This part carries a conveyor's end rollers and the end of its folding linkage on an upright. Datum: the upright's centreline at its top end.

- The upright is a square tube 40 mm wide with 3 mm corner radii, so its side is flat over 34 mm.
- M5 bolts pass through at 34 mm to each side, 11 mm below the datum. Their heads bear on the part's outer face, level with the upright's side.
- Pivot heads, 12 mm across, bear on the inner face, 3.1 mm from the upright's side.
- Boards slide over the rollers, so nothing may stand above the upright's top.
- Each bolt carries up to 290 N down.
- Indoors, painted 0.06 mm thick; 20,000 a year.

The 3.1 mm gap sets the thickness: 3 mm of S235 leaves 0.1 mm for paint. The plate is 100 mm wide and its top edge lies level with the upright's, leaving 8 mm of metal above each 5.5 mm hole.

Below 22 mm the sides taper to a 30 mm foot at 50 mm depth. The foot is narrower than the upright's 34 mm flat, so there is 2 mm of flat tube on both sides of it for the weld. Each bolt hangs 17 mm outside the upright's flat, where the plate leaves the tube: 290 N × 17 mm = 4.9 N m, on a section 48 mm deep there, is under 4.5 MPa.

One compound-die stroke blanks the outline and pierces both holes, which fixes the roller spacing at the stand. Corners are rounded to 6 mm. It is tumbled, MIG-welded and powder-coated with the stand.

The part in FreeCAD (millimetres):

```python
"""Top bracket."""

import FreeCAD as App
import Part
from FreeCAD import Vector

PLATE_W = 100
PLATE_R = 6
EAR = 34  # from the upright's centreline to each hole
AXIS_DOWN = 11  # roller axes below the upright's top
BRACKET_T, BRACKET_H, BRACKET_SIDE, BRACKET_FOOT = 3, 50, 22, 30
M5_HOLE = 5.5

half = [(PLATE_W / 2, 0), (PLATE_W / 2, -BRACKET_SIDE), (BRACKET_FOOT / 2, -BRACKET_H)]

points = [Vector(-x, y, 0) for x, y in half] + [Vector(x, y, 0) for x, y in half[::-1]]
outline = Part.makePolygon(points + points[:1])
bracket = Part.Face(outline).extrude(Vector(0, 0, BRACKET_T))

corners = [e for e in bracket.Edges if e.BoundBox.ZLength > BRACKET_T / 2]
bracket = bracket.makeFillet(PLATE_R, corners)

for x in (-EAR, EAR):
    hole = Part.makeCylinder(M5_HOLE / 2, BRACKET_T + 2, Vector(x, -AXIS_DOWN, -1))
    bracket = bracket.cut(hole)

result = bracket
Part.show(result)
```
